100,000 a year of a small compound pinion, the first after the motor. A brass wheel is fixed on it, and its own teeth drive a steel wheel at 3.25:1.

Zero is the cover's inner face. The pinion spins freely on a fixed, hardened 2.5 mm pin, between the cover and a zinc boss at 4.7 mm, at up to 2,110 rpm in grease. The brass wheel lies from 0.4 to 2.4 mm, has a 3.80 mm bore, and is fitted from below. The steel wheel has 39 teeth, module 0.4, 20 degrees, profile shift −0.3. It lies from 2.8 to 4.3 mm, 10.2 mm from the pin's axis.

In a jam, 130 mN m passes through for some seconds, or 54 N at the teeth.

Twelve teeth give 3.25:1 against 39. A shift of +0.3 keeps them from being undercut and holds the 10.2 mm centre distance. They run from 2.4 to 4.6 mm, so they overlap the wheel on both sides.

The teeth meet a flank pressure near 1,500 MPa in a jam, and the bore rubs on a hard pin. The pinion is therefore 16MnCr5, turned, reamed, hobbed and case-hardened.

Space under the teeth is short. The root circle is 4.04 mm and the bore 2.57 mm, which leaves 0.73 mm of wall. The hub is 3.86 mm, just under the root circle, so the hob can run out over it and the teeth's lower face stops the brass wheel. A hardened knurl on it, 0.06 mm larger than the bore, bites into the brass.

The hub's end stands 0.3 mm below the wheel, so that steel and not the wheel's face runs on the cover.

The model, in build123d:

```python
"""Pinion A."""

import math
from build123d import *

def polar(radius, angle, centre=(0, 0)):
    return centre[0] + radius * math.cos(math.radians(angle)), centre[1] + radius * math.sin(math.radians(angle))


def pinion_of(mesh):
    return mesh[0], mesh[1], mesh[3]


KNURL_TIGHT = 0.06  # a hardened knurl bites into a softer wheel; knurls are drawn plain
END_PLAY = 0.1
LEAD_IN, SMALL_LEAD_IN = 0.3, 0.2
MESH_B = (0.4, 12, 39, 0.3)
PRESSURE_ANGLE = 20
BACKLASH = 0.03  # off each tooth; teeth and pins run in about 1 g of grease, which isn't drawn
SMALL_PIN_D = 2.5
BORE_PLAY = 0.07  # the pinions' bores are reamed before hardening, so they have room for the quench
WHEEL_A_Z, WHEEL_A_W, SPIGOT_A = 0.4, 2, 3.8
PINION_A_TOP = 4.6


def gear_outline(module, teeth, shift):
    """Involute teeth, the first on +x."""
    alpha = math.radians(PRESSURE_ANGLE)
    pitch = module * teeth / 2
    base, tip, root = pitch * math.cos(alpha), pitch + module * (1 + shift), pitch - module * (1.25 - shift)
    thick = module * (math.pi / 2 + 2 * shift * math.tan(alpha)) - BACKLASH

    def half_angle(r):
        a = math.acos(min(base / r, 1))
        return math.degrees(thick / (2 * pitch) + math.tan(alpha) - alpha - math.tan(a) + a)

    radii = [base + (tip - base) * (k / 4) ** 1.5 for k in range(5)]
    foot, blend = half_angle(base), module / 4
    swing, belly = math.degrees(blend / root), 1 - math.sqrt(0.5)
    edges = []
    for middle in (k * 360 / teeth for k in range(teeth)):
        for side in (-1, 1):
            flank = [Vector(polar(r, middle + side * half_angle(r))) for r in radii]
            corner = [polar(root + up * blend, middle + side * (foot + out * swing)) for up, out in ((1, 0), (belly, belly), (0, 1))]
            edges += [Edge.make_spline(flank), Edge.make_line(corner[0], flank[0]), Edge.make_three_point_arc(*corner)]
        edges.append(Edge.make_three_point_arc(*(polar(tip, middle + k * half_angle(tip)) for k in (-1, 0, 1))))
        gap = 180 / teeth - foot - swing
        edges.append(Edge.make_three_point_arc(*(polar(root, middle + 180 / teeth + k * gap) for k in (-1, 0, 1))))
    outline = Face(Wire(edges))
    return outline if outline.normal_at().Z > 0 else -outline


def turned(profile):
    """A solid of revolution from (diameter, z) corners."""
    with BuildPart(mode=Mode.PRIVATE) as solid:
        with BuildSketch(Plane.XZ):
            Polygon(*[(d / 2, z) for d, z in profile], align=None)
        revolve(axis=Axis.Z)
    return solid.part


def bore_rims(piece, bore):
    return piece.edges().filter_by(GeomType.CIRCLE).filter_by(lambda edge: abs(edge.radius - bore / 2) < 0.001 and edge.is_closed).sort_by(Axis.Z)


def pinion_a_sizes():
    teeth_z, seat = WHEEL_A_Z + WHEEL_A_W, SPIGOT_A + KNURL_TIGHT
    hub = [(seat - LEAD_IN, END_PLAY), (seat, END_PLAY + LEAD_IN), (seat, teeth_z)]
    return pinion_of(MESH_B), teeth_z, PINION_A_TOP, SMALL_PIN_D + BORE_PLAY, hub


def pinion(gear, teeth_from, teeth_to, bore, hub):
    teeth = gear_outline(*gear).moved(Pos(Z=teeth_from))
    sleeve = turned([(0, hub[0][1]), *hub, (0, hub[-1][1])])
    with BuildPart(mode=Mode.PRIVATE) as piece:
        extrude(teeth, teeth_to - teeth_from)
        add(sleeve)
        Hole(bore / 2)
        chamfer(bore_rims(piece, bore), SMALL_LEAD_IN)
    return piece.part


result = pinion(*pinion_a_sizes())
```
